In our 3 m shear the upper blade hangs from a holder, an upright plate 20 mm thick. I need the part that lies along the holder's top edge and stiffens it; 100 a year.

Both slope by 1.5 degrees between two stands whose inner faces are 3,180 mm apart. Measure y to the rear from the holder's front face. The stands reach from y = 12 to 132. Two upright webs of 3 mm stand on the part, with their front faces at y = 39 and 154, and carry a folding bed. Ribs support the part from below, from the holder back to y = 155.

Cutting 1 mm sheet pushes the blade up with 6 kN and also to the rear. That bows the holder most at mid-length and opens the blade gap, which is set to only 0.07 mm. The part is hung from two hooks for fitting, and they must stay usable once the webs are in.

The blade's rearward push bends this plate in its own plane, where width counts by its third power. At the ends it is 180 mm wide. Over the middle 1,000 mm it is 340 mm, which makes that part (340 / 180)³ = 6.7 times as stiff as a straight strip. Between them the rear edge tapers, because the bending falls toward the stands.

The front edge is straight and stands 10 mm ahead of the holder, so that a weld fits in the corner under it. The length is 3,181 mm, since a plate sloping at 1.5 degrees has to be slightly longer than the 3,180 mm between the stands.

It is S235, 8 mm thick, and weighs about 57 kg, too much to place by hand. Two 30 mm holes, 1,120 mm to each side of the middle, take the hooks. They lie behind the rear web and so stay within reach. Laser cutting makes outline and holes together, and at 100 a year it needs no tooling.

The part in OpenSCAD (millimetres):

```openscad
// Holder flange. Here y = 0 is its front edge, 10 mm ahead of the holder's front face, and z = 0 its underside.

$fn = 96;

SIDES = [-1, 1];
SLING_X = 1120;
SLING_D = 30;
STAND_X = 1615;
STAND_W = 50;
STAND_IN = STAND_X - STAND_W / 2;
RAKE = 1.5;
FLANGE_T = 8;
FLANGE_W = 180;
// the flange is so much wider over the middle, where the blades' thrust bends it most
FLANGE_BELLY = 160;
BELLY_HALF = 500;

eps = 0.01;

// A long plate with one straight edge; the other stands out further over the middle.
module bellied(half, width, belly) {
    polygon([
        [half, 0], [half, width], [BELLY_HALF, width + belly],
        [-BELLY_HALF, width + belly], [-half, width], [-half, 0]
    ]);
}

difference() {
    linear_extrude(FLANGE_T)
        bellied(STAND_IN / cos(RAKE) - FLANGE_T / 2 * tan(RAKE), FLANGE_W, FLANGE_BELLY);

    for (s = SIDES)
        translate([s * SLING_X, FLANGE_W + SLING_D, -eps])
            cylinder(d = SLING_D, h = FLANGE_T + 2 * eps);
}
```
